- Lower half of a folding propeller's hub. It sits on the motor and holds two blades.
- Motor seat, z = 0: a 4 mm pilot standing 4 high, and two M3 threads 12 mm apart, 7 deep. The motor is 48 mm across.
- Blades pivot 28 mm either side of the axis on 4 mm shoulder screws. Roots are 5.5 thick and 15 wide, each between two 1 mm plastic washers, 12 across.
- A flat cap over the upper washers holds the other end of each screw. Tightening a screw must clamp the blade root and nothing else.
- At 5,400 rpm each blade pulls outward with 470 N, shared equally with the cap.
- The propeller is balanced on the bench and then fitted complete, so its mounting screws must already be inside.
- Light and true; 800 a year.

Concentricity matters most here, so pilot bore, screw holes, pocket and blade holes are all milled from above in one set-up, in 7075-T6.

Each arm is 14 mm wide and 3.5 thick. Its share of the pull, 235 N, gives 235 / ((14 - 4) x 3.5) = 7 MPa beside the 4 mm hole, so stiffness governs and not strength. The arms start 3 mm above the seat, clear of the motor's top. The lock nuts under them sit at 28 mm radius, outside the motor's 24.

Washers and root stack to 7.5 mm, which puts the cap at 14 mm. I stop the 21 mm boss at 13.7: with that 0.3 mm gap the pivot screws clamp the blades and not the boss.

An 18 mm pocket leaves a floor of 5 mm. The two M3 mounting screws lie on it with their heads below the cap, and reach 5 mm into the motor.

The part in OpenSCAD (millimetres):

```openscad
// Hub yoke.

$fn = 96;
eps = 0.01;

M3_CLEAR = 3.4;
HUB_SCREW_Y = 6;  // propeller seat: two M3 12 apart round a 4 pilot
PILOT_D = 4;
BLADE_X = 28;
YOKE_BOSS_D = 21;
YOKE_WIDTH = 14;
YOKE_ARM = [3, 6.5];
YOKE_POCKET_D = 18;
YOKE_SEAT = 5;
CAP_GAP = 0.3;  // the cap stands clear of the boss, and bears on the blades' washers alone
BLADE_ROOT_T = 5.5;
BLADE_PIN_D = 4;
BLADE_WASHER = [12, 1, 4.3];  // ISO 7093: outside, thickness, bore
HUB_HOLE_X = 6.5;
HUB_HOLE_D = 4;
BLADE_Z = YOKE_ARM[1] + BLADE_WASHER[1] + BLADE_ROOT_T / 2;
CAP_Z = BLADE_Z + BLADE_ROOT_T / 2 + BLADE_WASHER[1];
YOKE_H = CAP_Z - CAP_GAP;

BLADE_PINS = [[-BLADE_X, 0], [BLADE_X, 0]];
HUB_SCREWS = [[0, -HUB_SCREW_Y], [0, HUB_SCREW_Y]];
HUB_HOLES = [[-HUB_HOLE_X, 0], [HUB_HOLE_X, 0]];

module hub_plan(width, middle) {
    offset(r = -6) offset(delta = 6) {
        hull()
            for (x = [-BLADE_X, BLADE_X])
                translate([x, 0]) circle(d = width);
        circle(d = middle);
    }
}

module holes(points, d) {
    for (p = points)
        translate([p[0], p[1], -eps])
            cylinder(d = d, h = YOKE_H + 2 * eps);
}

difference() {
    union() {
        translate([0, 0, YOKE_ARM[0]])
            linear_extrude(YOKE_ARM[1] - YOKE_ARM[0])
                hub_plan(YOKE_WIDTH, YOKE_BOSS_D + 1);
        cylinder(d = YOKE_BOSS_D, h = YOKE_H);
    }
    translate([0, 0, YOKE_SEAT])
        cylinder(d = YOKE_POCKET_D, h = YOKE_H);
    holes(BLADE_PINS, BLADE_PIN_D);
    holes([[0, 0]], PILOT_D);
    holes(HUB_HOLES, HUB_HOLE_D);
    holes(HUB_SCREWS, M3_CLEAR);
}
```
